- Joins the tops of two posts in the welded frame of a machine enclosure.
- Datum: the front post's rear face; lengths run rearward.
- Posts: 40 mm wide, 1,546 mm apart.
- Outer side: a 2 mm wall sheet lies flat on it, held by M5 screws at 508 and 1,028 mm.
- Top: a 2 mm roof sheet lies on it, held by one M5 screw at 773 mm.
- Inner side: two 16 mm cable rails are welded on at 728 and 1,318 mm.
- Load: share of roof and cables, at most 300 N.
- The screws are undone for service, so threads must last.
- Indoors, painted with the frame; 60 a year.

Square tube, 40 x 40 mm, matches the posts' width, so the wall sheet lies flat across rail and posts. It gives flat faces for wall, roof and cable rails without brackets.

The load would allow a thin wall: 300 N in the middle gives 300 × 1,546 / 4 = 116 N m, about 21 MPa at the roof screw's hole, with the tube's rounded corners counted. The threads decide instead. A 5 mm wall holds an M5 screw by six turns, so I can tap the tube directly and need no inserts.

S235 welds easily to the posts. The rail is sawn to 1,546 mm with square ends, then gets three tapped holes: two in the outer side at 508 and 1,028 mm, one on top in the middle.

The part in CadQuery (millimetres):

```python
"""Left top rail, in its place in the machine.

The origin lies on the floor; y runs rearward and z up. The front post's rear face is at y = -628.
"""

import cadquery as cq

X0, X1, Y0, Y1, ROOF = -1530, 760, -690, 980, 2510  # outside of the enclosure
SHEET = 2  # wall and roof sheets


def inset(pair, by):
    return pair[0] + by, pair[1] - by


def mid(pair):
    return (pair[0] + pair[1]) / 2


def block(xs, ys, zs, r):
    """A box between two values on each axis, its edges along y rounded by r."""
    return (
        cq.Workplane("XY", origin=(mid(xs), mid(ys), mid(zs)))
        .box(xs[1] - xs[0], ys[1] - ys[0], zs[1] - zs[0])
        .edges("|Y")
        .fillet(r)
    )


FRAME_X, FRAME_Y = inset((X0, X1), SHEET), inset((Y0, Y1), SHEET)
TUBE = 60
TUBE_NARROW = 40
TUBE_WALL = 5
LEFT_POSTS = (FRAME_X[0], FRAME_X[0] + TUBE_NARROW)
BETWEEN_Y = inset(FRAME_Y, TUBE)
TOP_RAILS = (ROOF - SHEET - TUBE_NARROW, ROOF - SHEET)

SCREW_D, SCREW_LENGTH, PITCH = 5, 10, 0.8  # ISO 7380 button heads
TAPPED = SCREW_LENGTH - SHEET + 3 * PITCH  # the depth of the tapped holes

# A length of rectangular hollow section
rail = block(LEFT_POSTS, BETWEEN_Y, TOP_RAILS, 2 * TUBE_WALL).cut(
    block(inset(LEFT_POSTS, TUBE_WALL), BETWEEN_Y, inset(TOP_RAILS, TUBE_WALL), TUBE_WALL)
)

# Tapped holes for the left wall screws
wall_holes = (
    cq.Workplane("YZ", origin=(LEFT_POSTS[0], 0, mid(TOP_RAILS)))
    .pushPoints([(-120, 0), (400, 0)])
    .circle(SCREW_D / 2)
    .extrude(TAPPED)
)

# Tapped hole for the roof screw
roof_hole = (
    cq.Workplane("XY", origin=(mid(LEFT_POSTS), mid(FRAME_Y), TOP_RAILS[1]))
    .circle(SCREW_D / 2)
    .extrude(-TAPPED)
)

result = rail.cut(wall_holes).cut(roof_hole)
```
